The gear case on a robot's turret needs a lid that also carries the drive motor and sets the distance between the gears. Taking the turret's axis and the case's flat top as datum, the chamber is 138 mm in radius round the axis and 70 mm round the motor axis, 160 mm behind; the case's outside is 165 mm in radius round the turret's axis and narrows to 212 mm of width at its rear end, 262 mm behind. A cable sleeve with a 99.9 mm barrel and a 136 mm flange hangs through the lid on the first axis, held by four M6 screws on a 119 mm circle. On the second stands the motor's adapter, with a nose 24 mm long, 129.9 mm across in its upper half, and four M10 screws on a 152 mm circle. The motor weighs 27.5 kg, and its pinion pushes sideways with up to 3.5 kN. Grease must stay in. Yearly need: 300.

This lid is a locating plate first and a cover second. I cut it from 25 mm mild steel plate by laser, which gives the outline cheaply at this volume. The two pilot bores, 100 and 130 mm, are then bored 160 mm apart, which is the gears' centre distance, and the pin holes are reamed in the same set-up. The large gear is carried by the turret and not by the lid, so it is the pins that hold the 130 mm bore at the right distance from it.

The thickness takes the adapter's whole 24 mm nose and gives its M10 screws ample thread. Both bores have a 30° lead-in, so the O-rings on the parts that enter them aren't cut.

Eight M8 screws clamp the lid to the case. Two 8 mm pin holes place it, 373 mm apart, which keeps any angular error small. One is meant for a round pin and the other for a diamond pin, which allows for errors in their distance. Two M6 threads serve as grease inlet and vent.

The part in build123d (millimetres):

```python
"""Swivel cover."""

import math
from collections import namedtuple
from build123d import *

Round = namedtuple("Round", "start outside inside cones", defaults=[(), ()])  # a turned shape: rows of (diameter, up to z); long lead-ins as (side, z, across, along)
Bolts = namedtuple("Bolts", "size points grip length sunk", defaults=[0])  # grip: what the screw clamps; sunk: its counterbore
Holes = namedtuple("Holes", "kind d depth at points")  # at: the face, its z pointing out of the metal


def ring(circle, count, start=0):
    return [(circle / 2 * math.cos(a), circle / 2 * math.sin(a)) for a in (math.radians(start + 360 * k / count) for k in range(count))]


PILOT = 0.12
LEAD_ANGLE, PILOT_LEAD, SEAL_LEAD = 30, 1, 2  # lead-in of milled bores: its length at a pilot or seat, and where an O-ring goes in
LEAD_SLOPE = math.tan(math.radians(LEAD_ANGLE))
CLEARANCE = {3: 3.4, 4: 4.5, 5: 5.5, 6: 6.6, 8: 9, 10: 11, 12: 13.5, 16: 17.5, 20: 22}
HEAD = {3: 5.5, 4: 7, 5: 8.5, 6: 10, 8: 13, 10: 16, 12: 18, 16: 24}  # ISO 4762
PITCH = {3: 0.5, 4: 0.7, 5: 0.8, 6: 1, 8: 1.25, 10: 1.5, 12: 1.75, 16: 2, 20: 2.5}
PORT = 6
DOWEL = (8, 20)
TUB = [(236, 80, 26), (0, 0, 165), (236, -80, 26)]
HUB_BORE = 130
SWIVEL_OFFSET, SWIVEL_COVER = 160, 25
SWIVEL_COVER_BOLTS = Bolts(8, ring(302, 8, 22.5)[1:7] + [(244, 88), (244, -88)], SWIVEL_COVER, 40)
SWIVEL_DOWELS = [(205, 98), (-107, -107)]  # they set the centres of the gears
CABLE_SLEEVE = Round(-333, [(100 - PILOT, -326), (95.2, -321.85), (100 - PILOT, -12), (95.2, -7.85), (100 - PILOT, 0), (136, 8)], [(88, 8)])
SLEEVE_BOLTS = Bolts(6, ring(119, 4, 45), 8, 20)
ADAPTER_BOLTS = Bolts(10, ring(152, 4), 44, 60, 11)
X = Vector(1, 0, 0)
Y = Vector(0, 1, 0)
HERE = Location()
CUT = Mode.SUBTRACT


def facing(origin, z, x):
    return Plane(origin, x, z).location


def up(z):
    return Pos(0, 0, z)


SIDE = facing((0, 0, 0), -Y, X)  # sketches in (x, z), seen from the near side


def outline(points):
    """A polygon; a third number rounds that corner."""
    with BuildSketch() as flat:
        Polygon(*[p[:2] for p in points], align=None)
        for x, y, *radius in points:
            if radius:
                fillet(flat.vertices().sort_by_distance((x, y, 0))[0], radius[0])
    return flat.sketch


def belt(circles):
    """Start, middle and end of each arc of a belt laid anticlockwise round circles (x, y, r)."""
    spans, arcs = [], []
    for (x0, y0, r0), (x1, y1, r1) in zip(circles, circles[1:] + circles[:1]):
        spans.append(math.atan2(y1 - y0, x1 - x0) - math.acos((r0 - r1) / math.hypot(x1 - x0, y1 - y0)))
    for (x, y, r), come, go in zip(circles, spans[-1:] + spans, spans):
        wrap = (go - come) % math.tau - (math.tau if r < 0 else 0)
        arcs.append([(x + r * math.cos(come + k * wrap / 2), y + r * math.sin(come + k * wrap / 2)) for k in range(3)])
    return arcs


def around(circles):
    with BuildSketch() as flat:
        if len(circles) == 1:
            with Locations(circles[0][:2]):
                Circle(circles[0][2])
        else:
            arcs = belt(circles)
            with BuildLine():
                for arc, following in zip(arcs, arcs[1:] + arcs[:1]):
                    ThreePointArc(*arc)
                    Line(arc[2], following[0])
            make_face()
    return flat.sketch


def slab(sketch, z0, z1, at=HERE, mode=Mode.ADD):
    extrude(at * up(z0) * sketch, z1 - z0, dir=Plane(at).z_dir, mode=mode)


def rod(d, z0, z1, at=HERE, mode=Mode.ADD):
    with Locations(at * up((z0 + z1) / 2)):
        Cylinder(d / 2, abs(z1 - z0), mode=mode)


def turned(profile, at=HERE, mode=Mode.ADD):
    """Revolves points (r, z) about the frame's z."""
    revolve(at * SIDE * outline(profile), Axis.Z.located(at), mode=mode)


def solid_of(profile):
    return [(0, profile[0][1]), *profile, (0, profile[-1][1])]


def lead_in(d, at=HERE, depth=PILOT_LEAD):
    """The chamfer of a bore that opens in the frame's z = 0."""
    turned(solid_of([(d / 2 - LEAD_SLOPE, -depth - 1), (d / 2 + depth * LEAD_SLOPE, 0)]), at, CUT)


def clear(bolts, at):
    """The clearance holes of a screwed joint, with their counterbores."""
    holes = [Holes("drill", CLEARANCE[bolts.size], bolts.sunk + bolts.grip, at, bolts.points)]
    return holes + [Holes("sink", HEAD[bolts.size] + 1.5, bolts.sunk, at, bolts.points)] * bool(bolts.sunk)


def tapped(bolts, at, depth=None):
    return [Holes("tap", bolts.size, depth or bolts.length - bolts.grip + 3 * PITCH[bolts.size], at, bolts.points)]


def dowel_holes(pin, at, points, depth=None):
    return Holes("ream", pin[0], depth or pin[1] / 2 + 2, at, points)


def bore_holes(patterns):
    for holes in patterns:
        with Locations([holes.at * Pos(*p, -holes.depth / 2) for p in holes.points]):
            Cylinder(holes.d / 2, holes.depth, mode=CUT)


SWIVEL_PORTS = [(-30, 105), (-30, -105)]  # grease inlet and vent
SWIVEL_COVER_BORES = [((0, 0), CABLE_SLEEVE.outside[0][0] + PILOT), ((SWIVEL_OFFSET, 0), HUB_BORE)]
SWIVEL_COVER_HOLES = [*clear(SWIVEL_COVER_BOLTS, up(SWIVEL_COVER)), *tapped(SLEEVE_BOLTS, up(SWIVEL_COVER)), *tapped(ADAPTER_BOLTS, Pos(SWIVEL_OFFSET, 0, SWIVEL_COVER), SWIVEL_COVER),
                      Holes("tap", PORT, SWIVEL_COVER, up(SWIVEL_COVER), SWIVEL_PORTS), dowel_holes(DOWEL, up(SWIVEL_COVER), SWIVEL_DOWELS, SWIVEL_COVER)]

with BuildPart() as cover:
    slab(around(TUB), 0, SWIVEL_COVER)
    for centre, d in SWIVEL_COVER_BORES:
        rod(d, 0, SWIVEL_COVER, Pos(*centre), CUT)
        lead_in(d, Pos(*centre, SWIVEL_COVER), SEAL_LEAD)
    bore_holes(SWIVEL_COVER_HOLES)

result = cover.part
```
